Two of these set flask speed and bath temperature on a laboratory instrument, so 6,000 are needed a year. Measured outward from the panel's face, the encoder's 6 mm shaft ends at 13.5 mm and has a flat, 1.5 mm from its axis, over its last 10 mm; around it lies a light ring whose web stands at 0.5 mm and whose raised edge is 38.8 mm across inside and 1 mm high. The knob turns endlessly against light detents, is pressed in by 0.5 mm to start and stop, must stay on without tools or glue, and is wiped with ethanol.

The light ring decides the outline. At 37 mm across, the knob leaves 0.9 mm all round inside the raised edge. Its skirt starts 1.5 mm above the panel, so 0.5 mm of air remains over the web when it is pressed.

It is a hollow moulding in ABS, which takes a chrome plating well. The top is 2 mm thick and the skirt about the same, tapering by 0.25 mm for release.

A boss 9 mm across reaches down from the top and surrounds the shaft over 9 mm. Only its inner 5 mm carries the flat that drives the shaft. The lower 6 mm is slit 1.4 mm wide, and a bought spring ring round it closes the plastic on the shaft. That takes up the play and holds the knob on, yet it can still be pulled off. The shaft's end meets the underside of the top, which passes on the press.

The model, in FreeCAD:

```python
"""Knob."""

import math

import FreeCAD as App
import Part
from FreeCAD import Vector

BOARD_Z = -13
KNOB_D = 37

KNOB_Z = 1.5
KNOB_TOP = 15.5
SHAFT_TOP = BOARD_Z + 26.5
KNOB_BOSS = SHAFT_TOP - 9

r = KNOB_D / 2
profile = [(0, KNOB_TOP), (r - 1.3, KNOB_TOP), (r - 0.25, KNOB_TOP - 1), (r, KNOB_Z), (r - 2, KNOB_Z), (r - 2.25, SHAFT_TOP),
           (4.6, SHAFT_TOP), (4.5, KNOB_BOSS), (3.02, KNOB_BOSS), (2.98, SHAFT_TOP - 5), (2.98, SHAFT_TOP), (0, SHAFT_TOP)]
points = [Vector(x, 0, z) for x, z in profile]
knob = Part.Face(Part.makePolygon(points + points[:1])).revolve(Vector(0, 0, 0), Vector(0, 0, 1), 360)

# round the inner corner between the skirt and the top
corner = [e for e in knob.Edges if isinstance(e.Curve, Part.Circle) and abs(e.Curve.Radius - (r - 2.25)) < 1e-4]
knob = knob.makeFillet(1, corner)

# the flat of a 6 mm D shaft
flat = Part.makeBox(1.7, 5.6, 5, Vector(1.5, -2.8, SHAFT_TOP - 5))
knob = knob.fuse(flat).removeSplitter()

# a spring ring closes this slit on the shaft
w = 1.4 / 2
w_top = w - 6 * math.tan(math.radians(1))
points = [Vector(-w, -6, KNOB_BOSS), Vector(w, -6, KNOB_BOSS),
          Vector(w_top, -6, KNOB_BOSS + 6), Vector(-w_top, -6, KNOB_BOSS + 6)]
slit = Part.Face(Part.makePolygon(points + points[:1])).extrude(Vector(0, 12, 0))
knob = knob.cut(slit)

result = knob
Part.show(result)
```
